A folding chair needs its sitting surface, at least 300 mm square, resting on two rails whose middles are 308 mm apart and which are 330 mm long. Taking the rails' mid-length as datum, screws come up through each rail at 0, 60 and 120 mm to front and rear, and their 4 mm threads rise 13 mm above the rail; nothing may show on top. The surface swings between two uprights 333.4 mm apart, must never jam there as the air turns damp or dry, ends flush with the rails at the rear, and carries 1,080 N. Production is 20,000 chairs a year.

Jamming between the uprights is the risk, so the grain runs from rail to rail. Wood hardly moves along its grain, and a 330 mm width keeps its 1.7 mm on each side. The swelling goes from front to back, where there is room.

The same direction gives strength. With the load at mid-span the panel bends by 1,080 × 308/4 = 83 Nm, and at 350 mm deep and 16 mm thick that is 5.6 MPa along the fibres. Across the grain pine could split at such a stress.

The thickness also covers the screws: 2.6 mm pilots, 13 mm deep, leave 3 mm of wood above the tips.

I use pine strips edge-glued into a panel, sanded and routed to size. The 350 mm depth overhangs the rails by 20 mm at the front. Corners have a 3 mm radius and the edges 2 mm, which is kinder to the sitter's legs.

CAD program (CadQuery, mm):

```python
"""Seat."""

import cadquery as cq

BAR_T = 22
EASE = 2
SEAT_D = 350
SEAT_W = 330
SEAT_T = 16
SEAT_CORNER = 3
RAIL_L = 330
SEAT_SCREW_PITCH = 60
CLOSE_HOLE, WIDE_HOLE = 5, 6.5  # in each rail, for the seat screws, not cut here; the wide outer two let the seat swell
SEAT_HOLES = {n * SEAT_SCREW_PITCH: WIDE_HOLE if abs(n) == 2 else CLOSE_HOLE for n in range(-2, 3)}
SEAT_PILOT, SEAT_PILOT_DEPTH = 2.6, 13
RAIL_Y = (SEAT_W - BAR_T) / 2
SEAT_SHIFT = (RAIL_L - SEAT_D) / 2  # flush with the rails at the rear


# Cut from a stock panel of edge-glued strips, grain from rail to rail; drawn as one board
seat = (
    cq.Workplane("XY")
    .center(SEAT_SHIFT, 0)
    .box(SEAT_D, SEAT_W, SEAT_T, centered=(True, True, False))
    .edges("|Z")
    .fillet(SEAT_CORNER)
    .faces("|Z")
    .edges()
    .fillet(EASE)
    .faces("<Z")
    .workplane(origin=(0, 0, 0))
    .rarray(SEAT_SCREW_PITCH, 2 * RAIL_Y, len(SEAT_HOLES), 2)
    .hole(SEAT_PILOT, SEAT_PILOT_DEPTH)
)

result = seat
```
